- Open-topped water tank under a floor robot; it also carries the mop pad and spreads the water.
- Datum: floor under the drive axle; y forward, z up.
- Lid: ABS, underside z 14.3, welded on. Welding draws the tank up 0.4 mm.
- Pad: 4 thick, below the tank; the floor should squeeze it by about 1.
- Room: behind y -42, within radius 175.
- Hold at least 150 ml. A dip tube, 4.2 outside, comes down at (116, -58) to z 6.
- A pump returns water through the lid at (128, -58). It must wet the pad evenly over at least 220 mm of width, near the front edge, also at low flow.
- Hands may press on the lid.
- 300,000 a year.

The pad sets the height: the tank's underside is moulded at z 2.6 and rises to 3 in the weld, which squeezes the pad by 1. Inside a 2.2 floor that leaves 9.1 of depth. About 199 cm² in front of the cross wall then holds 180 ml.

ABS welds to the lid and moulds cleanly in an open, two-plate shape. Two ribs and the cross wall at y -131 carry the lid when it is pressed.

For even wetting, the returned water enters a closed gallery along the front wall, 2.8 wide, with six 1.2 holes at 48 pitch. They span 240. Surface tension in a hole holds 4 × 0.072 / 0.0012 = 240 Pa, while a full gallery, 9.8 deep down to the holes' lower mouths, gives only about 100. So the water should cover all six holes before the pump drives it through them. But the first hole to open relieves the pressure. At 240 Pa it passes about 0.62 × 1.13 mm² × 0.69 m/s = 0.48 ml/s, or 29 ml/min, so at a smaller steady flow the other five can stay shut, and the pad is not wetted evenly. To open the sixth hole while five run takes about 150 ml/min. The pump's designer is therefore asked for bursts of at least 200 ml/min, with pauses between them for low flow. Whether the pump can give them, and whether the pad then wets evenly, has to be tested before the tank is made. A recess under each hole keeps the cloth from drawing water early. At 0.9 deep it would put the hole's mouth at z 3.9 after the weld, and the pad, 4 thick when free, could spring back against it. So the recess is 1.5 deep, which puts the mouth at z 4.5 and leaves 0.7 of floor round the hole and 0.5 of air over the cloth. Under a full gallery the water bulges only about 0.1 from the hole. Detergent weakens the effect, which has to be tested.

CAD program (FreeCAD, mm):

```python
"""Water tank."""

import math

import FreeCAD as App
import Part
from FreeCAD import Vector

THIN_WALL = 2.2
RIB = 1.4
DRAFT = 0.6
SIDES = (1, -1)  # right, left
MOP_Y = -46
TANK_Z = 2.6
TANK_R, TANK_TOP, TANK_T, TANK_DIVIDER_Y = (157, 166), 14.3, THIN_WALL, -131  # holds 180 ml
PORTS = [(116, -58), (128, -58)]
GALLERY_X, GALLERY_W, GALLERY_WALL, DRIPS, DRIP_PITCH, DRIP_D = 130, 2.8, 1.8, 6, 48, 1.2
WELD_RIDGE = (0.8, 0.4)
TANK_RIB = (45, -85)
TANK_RIM = TANK_TOP - WELD_RIDGE[1]  # the tank is drawn before the weld, with the lid standing on its energy director


def both(*places):
    return [(s * x, y) for x, y in places for s in SIDES]


DRIP_HOLES = [((k - (DRIPS - 1) / 2) * DRIP_PITCH, MOP_Y - TANK_T - GALLERY_W / 2) for k in range(DRIPS)]


def rect(x0, x1, y0, y1):
    return [Vector(x0, y0, 0), Vector(x1, y0, 0), Vector(x1, y1, 0), Vector(x0, y1, 0)]


def prism(corners, start, end, draft=DRAFT):
    """The square-cornered, counterclockwise outline, drawn at depth start and extruded to end; it narrows by the draft on the way, and widens if that is negative."""
    inset = abs(end - start) * math.tan(math.radians(draft))
    near, far = [], []
    for i, corner in enumerate(corners):
        before = (corner - corners[i - 1]).normalize()
        after = (corners[(i + 1) % len(corners)] - corner).normalize()
        inward = Vector(-before.y - after.y, before.x + after.x, 0)
        near.append(corner + Vector(0, 0, start))
        far.append(corner + inward * inset + Vector(0, 0, end))
    wires = [Part.makePolygon(points + points[:1]) for points in (near, far)]
    return Part.makeLoft(wires, True, True)


def tank_body(inset=0):
    low = TANK_Z + inset
    bowl = Part.makeCone(TANK_R[0] - 0.5 * inset, TANK_R[1] - 1.3 * inset, TANK_TOP - low, Vector(0, 0, low))
    return bowl.common(prism(rect(-200, 200, -200, MOP_Y - inset), TANK_TOP, 0))


def gallery(grow=0):
    """The passage from the pump's return along the tank's front wall; the lid shuts it."""
    front, half, (x, y) = MOP_Y - TANK_T, GALLERY_W / 2 + grow, PORTS[1]
    end, back = GALLERY_X + grow, front - GALLERY_W - grow
    return [
        Vector(-end, back, 0),
        Vector(x - half, back, 0),
        Vector(x - half, y - half, 0),
        Vector(x + half, y - half, 0),
        Vector(x + half, back, 0),
        Vector(end, back, 0),
        Vector(end, front + grow / 2, 0),
        Vector(-end, front + grow / 2, 0),
    ]


floor = TANK_Z + TANK_T

# also the pad's carrier
tank = tank_body().cut(tank_body(TANK_T))
divider = prism(rect(-200, 200, TANK_DIVIDER_Y - 1.6, TANK_DIVIDER_Y), floor - 1, TANK_TOP).common(tank_body(TANK_T / 2))
ribs = [
    prism(rect(x - RIB / 2, x + RIB / 2, y - 20, y + 20), floor - 1, TANK_TOP)
    for x, y in both(TANK_RIB)
]  # they carry the lid
gallery_walls = prism(gallery(GALLERY_WALL), TANK_TOP, floor - 1, -DRAFT)
tank = tank.multiFuse([divider, gallery_walls] + ribs).removeSplitter()

tank = tank.cut(prism(gallery(), TANK_TOP, floor))
for x, y in DRIP_HOLES:
    # surface tension holds the water back until it covers them all
    tank = tank.cut(Part.makeCylinder(DRIP_D / 2, TANK_T, Vector(x, y, TANK_Z)))
    # keeps the cloth from wicking at the holes, even where it springs back to its free thickness
    tank = tank.cut(Part.makeCone(4.6 / 2, 4.6 / 2 - 1.5 * math.tan(math.radians(20)), 1.5, Vector(x, y, TANK_Z)))
tank = tank.common(Part.makeBox(400, 400, TANK_RIM, Vector(-200, -200, 0)))

result = tank.removeSplitter()
Part.show(result)
```
